- Window in the lid of a spin coater. The operator watches the wafer through it, and it must stop fragments if the wafer bursts: 52 J in all at 6,000 rpm.
- Frame: a recess 260 across and 3 deep, with a shelf that starts at 248 across. The top must be flush, and clips reach over the edge.
- Centre: a dispensing hub, 66 across, is pushed up through the pane from below. It has a rubber ring that measures 67 over its outside, and must seal. A flange on the hub, 96 across, bears on the underside and takes four M3 screws at radius 41.
- Solvent vapour and mist below, 18 to 25 °C. It is not washed in acetone.
- Yearly need: 120.

Fragments decide the material: acrylic is clear and cheap but shatters, while polycarbonate yields. Its weakness is solvent, which cracks it where it is stressed. So I take 3 mm sheet that is hard-coated on both faces, rout it with its films on, anneal it to relax the cut edges and seal them with lacquer. Whether it stops a burst is still to be tested.

The disc is 259 across. That leaves 0.5 mm all round in the recess, so the frame never squeezes it, and 5.5 mm of its edge lie on the shelf.

The middle hole is 66.5 mm: the hub passes with 0.25 mm a side, and its 67 mm rubber ring is squeezed by the same amount. A 0.5 mm bevel on the lower edge leads the ring in, because the hub comes from below. The four screw holes are 3.4 mm, clear of the threads, so the screws don't wedge the plastic.

The part in OpenSCAD (millimetres):

```openscad
// Lid pane. Polycarbonate, meant to stop a bursting wafer, which is still to be
// tested; against solvent, the
// sheet comes hard-coated on both faces, and its cut edges are annealed and sealed.

$fn = 256;

CLEAR_3 = 3.4;  // ISO 273, medium
EDGE = 0.5;
PANE_R = 129.5;
PANE_T = 3;
PANE_PLAY = 0.5;
HUB_R = 33;
HUB_SCREW_R = 41;

eps = 0.01;

// A hole that runs along -z from the origin.
module hole(diameter, depth) {
    translate([0, 0, -depth - eps])
        cylinder(d = diameter, h = depth + 2 * eps);
}

module circle_of(radius, count, start = 0) {
    for (k = [0 : count - 1])
        rotate([0, 0, start + 360 * k / count])
            translate([radius, 0, 0])
                children();
}

module pane() {
    hub_hole_r = HUB_R + PANE_PLAY / 2;

    difference() {
        translate([0, 0, -PANE_T])
            cylinder(r = PANE_R, h = PANE_T);

        hole(2 * hub_hole_r, PANE_T);

        // leads the hub's O-ring in
        translate([0, 0, -PANE_T - eps])
            cylinder(r1 = hub_hole_r + EDGE + eps, r2 = hub_hole_r - eps, h = EDGE + 2 * eps);

        circle_of(HUB_SCREW_R, 4, start = 45)
            hole(CLEAR_3, PANE_T);
    }
}

pane();
```
